A lever on a robot's elbow turns on two taper roller bearings, 40 x 68 x 19, set back to back. Their outer rings sit in one 68 mm bore, with their backs 26 mm apart. A lock nut on the 40 mm shaft draws the inner rings together to set the preload. A cap closes the bore, and its spigot ends 0.1 mm short of the outer ring next to it.

Design the piece that keeps the outer rings apart. The back of each ring offers a flat face from 56 to 67 mm diameter. The shaft turns inside and must not touch. In a runaway stop the bearings press on the piece with up to 20 kN. It runs in grease behind a seal. Yearly need: 300.

All thrust between the bearings passes through this ring, so it has to be stiff and square. A plain turned ring of C45 does it, 26 mm long.

The outside is 67.8 mm, so it slides into the 68 mm bore without gripping. The 58 mm inside leaves 9 mm round the shaft, with room for grease, and still covers about 4.5 mm of each ring's back. On that contact of roughly 880 mm², 20 kN gives 23 MPa, far below what the steel bears.

The outer edges have 0.3 mm chamfers, which keep burrs off the bore. The inner edges are drawn sharp and lie on the backs of the bearing rings, where a burr would tilt them, so they are to be broken by 0.1 mm. The length needs no fine fitting, because the lock nut sets the preload afterwards, but it must not run over: beyond 26.1 mm the outer ring would hold the cap off its seat. A tolerance of +0 and -0.1 mm will do, with the two end faces parallel.

The model, in build123d:

```python
"""Crank spacer."""

from collections import namedtuple
from build123d import *

Ring = namedtuple("Ring", "bore d w")
CRANK_BEARING = Ring(40, 68, 19)
STUB_SPACER = 26


def turned(profile, corner=0):
    """A solid of revolution about z, from (r, z) points; corner rounds those that lie off the axis."""
    with BuildPart() as part:
        with BuildSketch(Plane.XZ) as section:
            with BuildLine():
                Polyline(*profile, close=True)
            make_face()
            if corner:
                fillet([v for v in section.vertices() if v.X > 0], corner)
        revolve(axis=Axis.Z)
    return part.part


CRANK_SPACER = Ring(58, CRANK_BEARING.d - 0.2, STUB_SPACER)


def spacer_sections(size):
    r = size.d / 2
    return [(r - 0.3, 0), (r, 0.3), (r, size.w - 0.3), (r - 0.3, size.w)], [(size.bore / 2, 0), (size.bore / 2, size.w)]


size = CRANK_SPACER

outside, inside = spacer_sections(size)

result = turned(outside + inside[::-1])
```
